- Floor and side walls of a pull-out bath that melts and stores paraffin. Separate flat plates close its front and rear ends.
- It must hold one 3.4 L fill, plus what the suction pipe leaves behind.
- Datum: the heated oven floor, in the middle of the bath's bay, at the joint with the front plate. y runs back, z up.
- Bay: at least 156.8 mm wide between its guides and 114.8 mm high. The oven's rear wall is at y = 278, and the rear plate must fit before it.
- A 10 mm suction pipe passes through the rear plate at z = 98 and ends at z = 5. Wax must stay below the pipe's passage.
- Heat comes only through the oven floor. Wax is held at 60 °C and carries traces of xylene.
- The bath slides on the oven floor, is lifted out full or empty, and is scraped and washed.
- Three per machine make 1,200 a year.

Wax sets hard and gets scraped out, so I want few seams and no coating. One stainless sheet, laser-cut and bent twice into a channel, gives the floor and both long walls. The long lower edges are bends, and only the two ends need welding. The flat floor lies directly on the heated oven floor.

- **Width 155 mm:** about 1 mm is free on each side of the bay.
- **Height 112 mm:** the rim passes 2.8 mm under the oven's roof.
- **Length 272 mm:** this leaves 6 mm at the rear for the end plate and some play.

Inside, the floor measures 152.6 × 272 mm. Filled to z = 90 it holds 152.6 × 272 × 89 mm = 3.7 L, with the surface 3 mm below the pipe. The pipe leaves about 0.16 L, so a full 3.4 L can be drawn.

The sheet is 1.21 mm thick. Molten wax 89 mm deep bends the side walls to only about 4 MPa, so thicker sheet would just add weight to lift.

The model, in CadQuery:

```python
"""Bath."""

import cadquery as cq

PANEL_T = 1.21
BATH_W = 155
BATH_L = 272
BATH_H = 112

inside = (
    cq.Workplane("XY", origin=(0, 0, PANEL_T))
    .box(BATH_W - 2 * PANEL_T, BATH_L, BATH_H - PANEL_T, centered=(True, False, False))
    .edges("|Y and <Z")
    .fillet(PANEL_T)
)

bath = (
    cq.Workplane("XY")
    .box(BATH_W, BATH_L, BATH_H, centered=(True, False, False))
    .edges("|Y and <Z")
    .fillet(2 * PANEL_T)
    .cut(inside)
)

result = bath
```
